Hides a screw in the battery hatch of a household robot. Owners or dealers pull it out to change the battery, and push it back.

- Sits in a round well, 6.5 across at its floor and widening by 0.6° a side, about 14 deep on its axis.
- The screw head fills the lowest 2.4 mm.
- The hatch's skin cuts the well's mouth at a slant, about 60° away from square.
- Must look flush, stay in when a pet licks or rubs the hatch, and do no harm to the well.
- Two per robot, left and right alike; 6,000 a year.

A soft plug can hold by its own squeeze, so it needs no hook or thread. I mould it in TPE, 0.2 mm larger than the well all along, with the same taper. Pushed in, it wedges evenly. A plain flush face, though, would offer nothing to pull it by, and prising at its edge would mark the hatch. So the face has a blind hole, 2 mm across and 6 mm deep along the axis, into which a 3 mm wood screw is turned to draw the plug out. Almost 4 mm of TPE is left below the hole.

The top is cut at the skin's slant, 0.1 mm below the surface on the well's axis. But the skin is rounded there, to a radius of about 60 mm along the slope, and falls away by 0.35 to 0.45 mm toward the ends of the 14 mm long face. The ends of a flat face would stand 0.25 to 0.35 mm proud, where a paw can catch them. So the face is crowned to a radius of 60 mm along the slope, and all of it lies below the surface. With such a steep slant one side is far longer than the other. I set the length from the short side, which should have 3 mm in the well. But the skin falls away there, and the crowned face with it, so a length reckoned from the straight slant would leave that side only about 2 mm in it. The plug is therefore 1 mm longer at its bottom, on the same taper. The bottom ends about 2 mm above the screw head, so the plug never stands on it.

The slanted face also shows which way round it goes. The mould's halves meet on that face, and the gate is at its tip.

CAD program (OpenSCAD, mm):

```openscad
// Upper plug.

$fn = 96;

DRAFT = 0.6;
REAR_HATCH_X = 78.5;
PLUG_D = 7;
WELL = 3;  // floor of the rear hatch's wells
PLUG_CROWN = 60;  // radius of the plug's face along the slope, like the skin's
SKIN_X = 95.914;  // where the plug's axis meets the body's skin
SLANT = 60.207;  // between the plug's axis and the skin's normal there

eps = 0.01;

function lean(length, draft = DRAFT) = length * tan(draft);

// A boss, or the core pin of a hole: d across where it starts, narrowing along its way.
module peg(d, length, draft = DRAFT) {
    cylinder(h = length, r1 = d / 2, r2 = d / 2 - lean(length, draft));
}

// The plug's z runs out along its well, and its x up the skin's slope.
module screw_plug() {
    low = lean(PLUG_D / 2, SLANT) + 4;  // 3 in the well on the short side, and 1 for the skin's fall there
    difference() {
        intersection() {
            translate([0, 0, -low])
                peg(PLUG_D - 0.3 + 2 * lean(SKIN_X - low - REAR_HATCH_X - WELL), 2 * low, -DRAFT);
            rotate([0, -SLANT, 0])
                translate([0, 0, -0.1 - PLUG_CROWN])
                    rotate([90, 0, 0])
                        cylinder(h = 10, r = PLUG_CROWN, center = true, $fn = 720);
        }
        // 6 deep from the face, for a wood screw to pull it by
        translate([0, 0, 2])
            mirror([0, 0, 1])
                peg(2, 8.2);
    }
}

screw_plug();
```
